The belly closes the front, underside and rear of a tracked robot's hull, between flat aluminium sides whose inner faces lie at y ±134 mm and under a top frame ending at x ±304, z 210, measured from the hull's middle at floor level. It must enclose a crosswise motor 76 mm across at x −290, z 124, yet stay inside the tracks, which turn round circles 107 mm across there and 100 mm across at x 295, z 130; its rear passes a 140 × 64 mm battery at y 34, z 153, with hatch screws M6 on 164 × 44 mm that thread into two 8 mm bars welded behind the wall, and an isolator 34 mm across at y −92 with four M4 on a 36 mm square, while each end carries a camera foot on two M4, 90 mm apart about y −52. The loaded robot, 603 N, may ground on one stone; the hull must keep out spray, and 100 are needed a year.

One strip of 4 mm 5052, 268 mm wide, is laser-cut with all its openings and folded six times, so the only seams are those to the sides and top frame. The alloy folds at a 4 mm inner radius and welds to the aluminium sides.

The motor and the track fix the lower front corner between them. The sloping fold there passes the motor with 2 mm to spare and still lies inside the track, so the track meets a step first.

Grounded on a stone in mid-span, a long plate held at both edges bears about F/t² at the welds: 603/16 = 38 N/mm², which the alloy stands even where welding has softened it. The sheet bears most right over the stone: if that touches on a spot 10 mm across, about 2.3 F/t², or 86 N/mm², against a yield strength of 160 in the H32 temper, which the sheet keeps away from the welds.

The tops of both ends fall by 9.5°, so the cameras look slightly down. The isolator and cameras screw into M4 threads in the sheet. The hatch screws pass through 6.6 mm holes, since 4 mm is little thread for screws that are often undone.

CAD program (CadQuery, mm):

```python
"""Hull belly."""

from math import atan, atan2, cos, sin, tan
import cadquery as cq

CLEAR = {3: 3.4, 4: 4.5, 5: 5.5, 6: 6.6}
HULL_X, HULL_Y, HULL_LOW, HULL_TOP = 341, 140, 73, 210
HULL_CREASE, HULL_DROP = 305, 6
HULL_CHIN, HULL_KEEL = (335, 106), (-300, 285)  # both ends stay inside the tracks' outline, so that the tracks meet a step first
SIDE_T = 6
BELLY_T = 4
INNER_Y = HULL_Y - SIDE_T
SLOPE = atan(HULL_DROP / (HULL_X - HULL_CREASE))
CAMERA_Y = -52
CAMERA_FOOT_SCREWS = [(14, -45), (14, 45)]
BATTERY_Y = 34
REAR_LEAN = atan2(HULL_X - HULL_CHIN[0], HULL_TOP - HULL_DROP - HULL_CHIN[1])
BAY = (144, 67)
BAY_Z = 153.3
BAY_RIM = (20, 9.5)
BAY_SCREWS = [(sx * (BAY[0] + BAY_RIM[0]) / 2, sy * 22) for sx in (-1, 1) for sy in (-1, 1)]
ISOLATOR_Y = -92
ISOLATOR_D = 34
ISOLATOR_PITCH = 36


def bent(points, t, r, reach):
    """A folded sheet, which lies to the left of the line through the points and bends to the left; r is the inner radius."""
    ways = [(cq.Vector(*b) - cq.Vector(*a)).normalized() for a, b in zip(points, points[1:])]
    far = []
    for point, a, b in zip(points, [ways[0], *ways], [*ways, ways[-1]]):
        left = cq.Vector(0, 0, 1).cross(a + b) * (t / (1 + a.dot(b)))
        far.append((point[0] + left.x, point[1] + left.y))
    sheet = cq.Workplane("XZ").polyline(points + far[::-1]).close().extrude(reach, both=True)
    for corners, radius in ((points[1:-1], r + t), (far[1:-1], r)):
        folds = [sheet.edges(cq.selectors.NearestToPointSelector((x, 0, z))).val() for x, z in corners]
        sheet = sheet.newObject(folds).fillet(radius)
    return sheet


HULL_LINE = [(-HULL_CREASE, HULL_TOP), (-HULL_X, HULL_TOP - HULL_DROP), (-HULL_CHIN[0], HULL_CHIN[1]), *[(x, HULL_LOW) for x in HULL_KEEL],
             HULL_CHIN, (HULL_X, HULL_TOP - HULL_DROP), (HULL_CREASE, HULL_TOP)]


def camera_place(end):
    """On the sloping front (-1) or rear (1) of the hull, with x pointing outward."""
    return cq.Workplane(cq.Plane((end * HULL_CREASE, CAMERA_Y, HULL_TOP), (end * cos(SLOPE), 0, -sin(SLOPE)),
                                 (end * sin(SLOPE), 0, cos(SLOPE)))).center(1, 0)


def rear_wall(y):
    """On the outside of the hull's rear wall, at the battery's height; x points to the far side."""
    return cq.Workplane(cq.Plane((HULL_CHIN[0] + (BAY_Z - HULL_CHIN[1]) * tan(REAR_LEAN), y, BAY_Z), (0, 1, 0),
                                 (cos(REAR_LEAN), 0, -sin(REAR_LEAN))))


# The battery's opening
bay = cq.Sketch().rect(*BAY).vertices().fillet(4).reset()

belly = (
    bent(HULL_LINE, BELLY_T, BELLY_T, INNER_Y)
    .cut(rear_wall(BATTERY_Y).placeSketch(bay).extrude(-BELLY_T))
    .cut(rear_wall(BATTERY_Y).pushPoints(BAY_SCREWS).circle(CLEAR[6] / 2).extrude(-BELLY_T))
    .cut(rear_wall(ISOLATOR_Y).circle((ISOLATOR_D + 1) / 2).extrude(-BELLY_T))
    .cut(rear_wall(ISOLATOR_Y).rarray(ISOLATOR_PITCH, ISOLATOR_PITCH, 2, 2).circle(4 / 2).extrude(-BELLY_T))
)
for end in (-1, 1):
    belly = belly.cut(camera_place(end).pushPoints(CAMERA_FOOT_SCREWS).circle(4 / 2).extrude(-BELLY_T))

result = belly
```
